It closes the open side of a toy's gearbox and carries the shafts' outer ends. Sizes in mm: x rearward, y up, z outward.

- Gear case: rim at z 16.9, outline x 6.2 to 46.8, y 1.8 to 30.3, its corners rounded to 3.1, but to 6 at the lower rear, where it passes the battery cover's tabs. Screw posts end at the rim, at (9.3, 4.9) and (36, 27.1), for 2 x 8 screws with 3.8 heads.
- Two loose-ended 2 mm pins reach z 23.1, at (27.95, 11.3) and (37.4, 14.55). Gears on them end at z 21.4 and 14.8. The pins must not work out.
- Output hub at (18, 18): a 6 mm journal to z 23.8, with a 13.6 flange up to z 22.5.
- Tooth load: 8 N at most, at the output.
- Toy sockets, 7 mm holes in the outer wall at x 18, 30 and 42 in rows at y 6, 18 and 30, with none at the hub, must not let a finger or a rivet through to the gears. Rivet tips come in to z 24.6; the deck is at y 34.2.
- 20,000 a year.

The rivet tips at z 24.6 decide the depth, so the outer face lies at 23.9 and the lid is 1.2 mm thick. That leaves 0.2 mm over the hub's flange. As an ABS moulding the cover can have its bearings in one piece with it; the hub runs in a 6.2 mm hole.

The pins end in blind bores with 0.7 mm of floor, which shut them in without clips. The gear on the rear pin ends early, so a boss reaches down to z 15 to limit its end play. The front boss is only 1.2 mm long, since its gear comes up to 21.4.

The screws sit in wells, with their seats at z 19.5, so no head stands out toward the rivets. The gear case's outline stops at y 30.3, halfway up the top sockets. A flat shield therefore runs on up to y 34.1, just under the deck, and closes the socket at x 30 and most of the one at x 42 from behind. The one at x 18 stays open above y 30.3, but only to the gap over the gearbox, where the top walls of this cover and of the gear case keep the gears out of reach. Three slits, 1.2 mm wide, pierce the lid at x 42.

The model, in FreeCAD:

```python
"""Gear cover."""

import math
import FreeCAD as App
import Part
from FreeCAD import Vector

PITCH = 12
WALL_DRAFT = 0.5  # deep walls and cores
RUN = 0.3  # how far a pinion runs on past the wheel it meshes with
FIT = 0.1
PLAY = 0.2  # where the tolerances of several mouldings add up
LEAD_IN = 0.3
LENGTH = 84
HEIGHT = 36
ROWS = (6, 18, 30)
COLUMNS = tuple(range(6, LENGTH, PITCH))
CLEARANCE = 2.2
AXLE = (COLUMNS[1], ROWS[1])
WALL = 1.8  # floor and deck
RIB = 1.2
ROOT_R = 0.5  # inside, at the foot of a wall
POST_D = 4.2  # round a screw
CELL_Y = (55.6, 70.4)
BAY_R = 7.5
BAY_FRONT = CELL_Y[0] - BAY_R - RIB
MODULE = 0.5
PINION = 10
WHEEL = 30
OUTPUT = 38
FRONT_PIN_WAY = -34
REAR_PIN_WAY = 19
PIN_D, PIN_L, PIN_X = 2, 20, 3.1
PIN_SEAT = 2.5
THIRD_X = (11.7, 14.5)
OUTPUT_X = (15.8, 21.1)
SLEEVE_D = 6
GEARBOX_Y, GEARBOX_Z = (6.2, BAY_FRONT - FIT), (WALL, 30.3)
GEARBOX_R, GEARBOX_TAB_R = 3.1, 6  # the larger corner clears the battery cover's tabs
PARTING_X = 16.9
LID_X = 23.9
GEARBOX_SCREWS, GEARBOX_SEAT = ((9.3, 4.9), (36, 27.1)), 19.5
SHIELD_Y = (23.3, GEARBOX_Y[1] - GEARBOX_R)
SLIT_W = 1.2
SLIT_L = 5


def slope(length, angle=WALL_DRAFT):
    return length * math.tan(math.radians(angle))


def polar(radius, angle):
    return Vector(radius * math.cos(math.radians(angle)), radius * math.sin(math.radians(angle)), 0)


OUTPUT_AT = Vector(AXLE[0], AXLE[1], 0)
FRONT_PIN = OUTPUT_AT + polar(MODULE * (PINION + OUTPUT) / 2, FRONT_PIN_WAY)
REAR_PIN = FRONT_PIN + polar(MODULE * (PINION + WHEEL) / 2, REAR_PIN_WAY)
SECOND_END = THIRD_X[1] + RUN
THIRD_END = OUTPUT_X[1] + RUN


def box_outline(xs, ys, z, radii=None):
    """Rectangular wire at height z; the corner radii run counterclockwise from the low corner."""
    (x0, x1), (y0, y1) = xs, ys
    if radii is None:
        corners = [Vector(x0, y0, z), Vector(x1, y0, z), Vector(x1, y1, z), Vector(x0, y1, z)]
        return Part.makePolygon(corners + corners[:1])
    a, b, c, d = radii
    arcs = [
        Part.makeCircle(r, Vector(x, y, z), Vector(0, 0, 1), start, start + 90)
        for x, y, r, start in (
            (x0 + a, y0 + a, a, 180),
            (x1 - b, y0 + b, b, 270),
            (x1 - c, y1 - c, c, 0),
            (x0 + d, y1 - d, d, 90),
        )
    ]
    edges = []
    for i, arc in enumerate(arcs):
        before = arcs[i - 1]
        edges.append(Part.makeLine(before.valueAt(before.LastParameter), arc.valueAt(arc.FirstParameter)))
        edges.append(arc)
    return Part.Wire(edges)


def gearbox_outline(z, inset=0.0):
    r = GEARBOX_R - inset
    return box_outline(
        (GEARBOX_Y[0] + inset, GEARBOX_Y[1] - inset),
        (GEARBOX_Z[0] + inset, GEARBOX_Z[1] - inset),
        z,
        (r, GEARBOX_TAB_R - inset, r, r),
    )


def drafted_gearbox(top, inset=0.0):
    """The gearbox outline, raised from the parting plane; it narrows on its way."""
    narrowed = inset + slope(top - PARTING_X)
    return Part.makeLoft([gearbox_outline(PARTING_X, inset), gearbox_outline(top, narrowed)], True, True)


def core(top, inset):
    """Cutter for a drafted room, rounded where its walls meet its floor."""
    cutter = drafted_gearbox(top, inset)
    return cutter.makeFillet(ROOT_R, [e for e in cutter.Edges if e.CenterOfMass.z > top - 0.001])


def drafted_round(at, diameter, z, amount):
    """A round post or hole from height z; it narrows on its way."""
    r, length = diameter / 2, abs(amount)
    return Part.makeCone(r, r - slope(length), length, Vector(at[0], at[1], z), Vector(0, 0, amount))


def pin_bore(diameter):
    """Cutter for a long bore: a straight seat up from z = 0, and draft from the seat to its mouth."""
    r = diameter / 2
    seat = Part.makeCylinder(r, PIN_SEAT)
    return seat.fuse(Part.makeCone(r, r + slope(PIN_L), PIN_L - PIN_SEAT, Vector(0, 0, PIN_SEAT)))


inside = LID_X - RIB
cover = drafted_gearbox(LID_X).cut(core(inside, RIB))

# a shield stands behind two sockets of the top row; under it the wall has its draft the other way
low, s = GEARBOX_Z[1] - 1.5 * FIT, slope(inside - PARTING_X)
cover = cover.cut(Part.makeLoft([
    box_outline(SHIELD_Y, (low, HEIGHT), PARTING_X),
    box_outline((SHIELD_Y[0] + s, SHIELD_Y[1] - s), (low + s, HEIGHT - s), inside),
], True, True))
shield = box_outline(
    (SHIELD_Y[0] + FIT, SHIELD_Y[1] - FIT), (ROWS[2] - SLIT_L, HEIGHT - WALL - FIT), inside, (1, 1, 1, 1)
)
cover = cover.fuse(Part.Face(shield).extrude(Vector(0, 0, RIB))).removeSplitter()

for at in GEARBOX_SCREWS:
    cover = cover.fuse(drafted_round(at, 2 * GEARBOX_R - 0.2, inside, PARTING_X - inside)).removeSplitter()
    cover = cover.cut(drafted_round(at, POST_D, LID_X, GEARBOX_SEAT - LID_X))

for at, mouth in ((FRONT_PIN, THIRD_END + FIT), (REAR_PIN, SECOND_END + PLAY)):
    cover = cover.fuse(drafted_round(at, POST_D + 0.2, inside, mouth - inside)).removeSplitter()
    bore = pin_bore(PIN_D + FIT)  # blind bores shut the pins in
    bore.Placement = App.Placement(
        Vector(at.x, at.y, PIN_X + PIN_L + FIT), App.Rotation(Vector(1, 0, 0), 180)
    )
    cover = cover.cut(bore)
    cover = cover.cut(Part.makeCone(PIN_D / 2 + LEAD_IN, PIN_D / 2, LEAD_IN, Vector(at.x, at.y, mouth)))

for x, y in GEARBOX_SCREWS:
    cover = cover.cut(Part.makeCylinder(CLEARANCE / 2, HEIGHT, Vector(x, y, 0)))
cover = cover.cut(Part.makeCylinder((SLEEVE_D + PLAY) / 2, HEIGHT, OUTPUT_AT))

# slits behind the fourth column of sockets
for z, (dx, dy) in zip(ROWS, ((SLIT_L, SLIT_W), (SLIT_W, SLIT_L), (SLIT_W, SLIT_L))):
    cover = cover.cut(Part.makeBox(dx, dy, RIB, Vector(COLUMNS[3] - dx / 2, z - dy / 2, inside)))

result = cover.removeSplitter()
Part.show(result)
```
